Three wound cores in a power supply, each 120 × 55 mm and 100 mm high and up to 4.5 kg with their coils, stand on the case floor and must stay there in 3 g knocks; one design of holder serves all three, 900 a year. Measured from the core's centre on the floor, four M4 studs stand 76 mm away along its length and 15 mm across, and a tray hangs 115 mm up. On top lies a 90 × 40 mm sponge cushion, 10 mm thick, which presses with an estimated 500 N when squeezed to 6.5 mm, and the coils bulge from both long faces, up to 47 mm either side of centre and between 15 and 85 mm up.

A 4.5 kg core and coil pull with 4.5 × 3 × 9.81 = 132 N at 3 g, so the cushion's 500 N keeps it on the floor. The strap has to hold that squeeze and stop the core from sliding. It is laser-cut and folded from 2.5 mm 5052 aluminium, then passivated.

Its top lies 106.5 mm above the floor inside, which sets the cushion to 6.5 mm, and at 109 mm overall it clears the tray by 6 mm.

Legs at the ends, lips along the top and wings near the foot each leave 1 mm to the core. The lips end 91 mm up, above the coils, and the wings stop 49.5 mm from centre, just short of them.

The lips also stiffen the top. A plain 47 mm strip, taken as simply supported, would see 250 × (62.25 − 22.5) / (47 × 2.5² / 6) = 203 MPa, about this sheet's yield.

The feet have 5 mm holes, so that four M4 studs find their places.

The part in CadQuery (millimetres):

```python
"""Core strap."""

import cadquery as cq

WALL_T = 2.5
CORE_L, CORE_H, CORE_DEPTH = 120, 100, 55
STRAP_ROOM, STRAP_FOOT, STRAP_SPAN, STRAP_WING, STRAP_WING_Z = WALL_T + 1, 20, (152, 30), (14, 16), 30
CUSHION_GAP = 6.5


def channel(t, length, width, leg):
    """A sheet along y with its web on z = 0 and two legs up, folded with an inside radius of t."""
    inside = (
        cq.Workplane("XY", origin=(0, 0, t))
        .box(width - 2 * t, length, leg, centered=(True, True, False))
        .edges("|Y and <Z")
        .fillet(t)
    )
    return (
        cq.Workplane("XY")
        .box(width, length, leg, centered=(True, True, False))
        .edges("|Y and <Z")
        .fillet(2 * t)
        .cut(inside)
    )


def hat(t, length, width, height, foot, lip):
    """Two legs with feet on z = 0, and a lip that hangs from each of the other two sides."""
    x = width / 2
    half = [(x - t, height - t), (x - t, 0), (x + foot, 0), (x + foot, t), (x, t), (x, height)]
    sheet = (
        cq.Workplane("XZ")
        .polyline(half + [(-px, pz) for px, pz in reversed(half)])
        .close()
        .extrude(length / 2 - 3 * t, both=True)
        # inside of the bends, then outside
        .edges("|Y and (not (<Z or >Z or <X or >X))")
        .fillet(t)
        .edges("|Y and (<Z or >Z) and (not (<X or >X))")
        .fillet(2 * t)
    )
    lips = (
        channel(t, width - 6 * t, length, lip)
        .rotate((0, 0, 0), (0, 0, 1), 90)
        .rotate((0, 0, 0), (1, 0, 0), 180)
        .translate((0, 0, height))
    )
    return sheet.union(lips)


depth, width = CORE_DEPTH + 2 * STRAP_ROOM, CORE_L + 2 * STRAP_ROOM

wing = (
    channel(WALL_T, STRAP_WING[1], depth, STRAP_WING[0])
    .rotate((0, 0, 0), (0, 0, 1), 90)
    .rotate((0, 0, 0), (0, 1, 0), -90)
    .translate((width / 2, 0, STRAP_WING_Z))
)
holes = cq.Workplane("XY", origin=(0, 0, -1)).rarray(*STRAP_SPAN, 2, 2).circle(2.5).extrude(WALL_T + 2)

strap = (
    hat(WALL_T, depth, width, CORE_H + CUSHION_GAP + WALL_T, STRAP_FOOT, 18)
    .union(wing)
    .union(wing.mirror("YZ"))
    .cut(holes)
)

result = strap
```
